Take the gearbox's mounting face, at axle height in the hull's centre plane, as origin, with X pointing back along the motor. The bracket holds a 22 mm gearmotor whose axis lies at Y -1.25 (12 mm pilot, 2 long; M2.5 threads on 17 mm) and whose pinion, with a 9 mm hub and a set screw at X -5.5 facing +Y, pushes sideways with up to 114 N; its position along X must allow 0.2 mm either way to set the gear mesh. It stands in a 25 mm wide channel at Z -20 on two M3 threads at X -2.75, Y ±9.8, and carries a circuit board on M3 standoffs at X 14.5, Y ±8, Z 17.5. It works in dry gas, 120 a year.

One C-shaped block does both jobs: an upright plate holds the motor, and an arm over it carries the board. It is milled from 6061-T6, with the outline first, then the gap between foot and arm, and then the holes. The gap is cut from the back with a square-ended cutter, which leaves its corners at the plate sharp: a 3 mm radius there, as a cutter from the side would leave, would hold the gearbox about 1 mm off its seat. In dry gas it needs no plating.

The plate is 5.5 thick. Its 12 mm bore centres the gearbox's pilot, and the pinion's hub turns free in the rest of it. Foot and arm reach 22 back and stand 23 apart, which clears the 22 mm motor by 0.5 above and below.

Long M3 screws go down through the plate from a ledge at Z 10.5, where a driver reaches them from above. Their 3.4 mm holes give the 0.2 mm of shift for the mesh, while a 24.9 mm width keeps the bracket square in its channel. Notches beside a 13 mm neck make room for the screw heads. A half-round groove, 3 mm wide, in the plate's front face lets a key reach the set screw from the +Y side.

The part in CadQuery (millimetres):

```python
"""Motor bracket. The origin is on the motor's seat, in the hull's centre plane at axle height; X points back along the motor."""

import cadquery as cq

FLOOR = 14
CHANNEL = (112, 25, 1)  # length, width and depth of the guide for the motor brackets
CLEARANCE = {2.5: 2.7, 3: 3.4}
WHEEL_RADIUS = 33
AXLE_Z = WHEEL_RADIUS
MOTOR_OFFSET = 1.25  # keeps each pinion clear of the other side's bevel wheel
SET_SCREW_X = 18
MOTOR_X = 23.5  # the gearbox's face, from the middle axle
MOTOR_PILOT = (12, 2)
MOTOR_PCD = 17
BRACKET_WIDTH = CHANNEL[1] - 0.1
BRACKET_PLATE = 5.5
BRACKET_REACH = 22  # of the foot and the arm, behind the plate
BRACKET_BASE = FLOOR - CHANNEL[2]
BRACKET_TOP = 50.5
BRACKET_GAP = 23  # between the foot and the arm
BRACKET_LEDGE = 43.5  # under the heads of the floor screws
BRACKET_NECK = 13  # between those heads
BRACKET_NOTCH = 8.5
BRACKET_FILLET = 3
BRACKET_SCREW_X = MOTOR_X - BRACKET_PLATE / 2
BRACKET_SCREW_Y = 9.8
KEY_ACCESS = 3  # for the set screw's key
POST_X, POST_Y = 38, 8

base, top, ledge = BRACKET_BASE - AXLE_Z, BRACKET_TOP - AXLE_Z, BRACKET_LEDGE - AXLE_Z

bracket = (
    cq.Workplane("XZ")
    .polyline(
        [
            (-BRACKET_PLATE, base),
            (BRACKET_REACH, base),
            (BRACKET_REACH, -BRACKET_GAP / 2),
            (0, -BRACKET_GAP / 2),
            (0, BRACKET_GAP / 2),
            (BRACKET_REACH, BRACKET_GAP / 2),
            (BRACKET_REACH, top),
            (-BRACKET_PLATE, top),
        ]
    )
    .close()
    .extrude(BRACKET_WIDTH / 2, both=True)
)

# room for the floor screws' heads
notches = (
    cq.Workplane("XY", origin=(0, 0, ledge))
    .pushPoints([(-BRACKET_PLATE, side * (BRACKET_NECK / 2 + BRACKET_NOTCH)) for side in (-1, 1)])
    .rect(2 * BRACKET_NOTCH, 2 * BRACKET_NOTCH)
    .extrude(top - ledge)
    .edges("|Z")
    .fillet(BRACKET_FILLET)
)

result = (
    bracket.cut(notches)
    .copyWorkplane(cq.Workplane("XY", origin=(0, 0, ledge)))
    .pushPoints([(BRACKET_SCREW_X - MOTOR_X, side * BRACKET_SCREW_Y) for side in (-1, 1)])
    .hole(CLEARANCE[3])
    .copyWorkplane(cq.Workplane("XY", origin=(0, 0, top)))
    .pushPoints([(POST_X - MOTOR_X, side * POST_Y) for side in (-1, 1)])
    .hole(3, top - BRACKET_GAP / 2)  # M3
    .copyWorkplane(cq.Workplane("YZ", origin=(0, -MOTOR_OFFSET, 0)))
    .pushPoints([(0, 0)])
    .hole(MOTOR_PILOT[0], BRACKET_PLATE)  # H7 for the gearbox's pilot; the pinion's hub turns free in it
    .copyWorkplane(cq.Workplane("YZ", origin=(0, -MOTOR_OFFSET, 0)))
    .pushPoints([(0, side * MOTOR_PCD / 2) for side in (-1, 1)])
    .hole(CLEARANCE[2.5], BRACKET_PLATE)
    .copyWorkplane(cq.Workplane("XZ", origin=(SET_SCREW_X - MOTOR_X, 0, 0)))
    .pushPoints([(0, 0)])
    .hole(KEY_ACCESS, BRACKET_WIDTH)
)
```
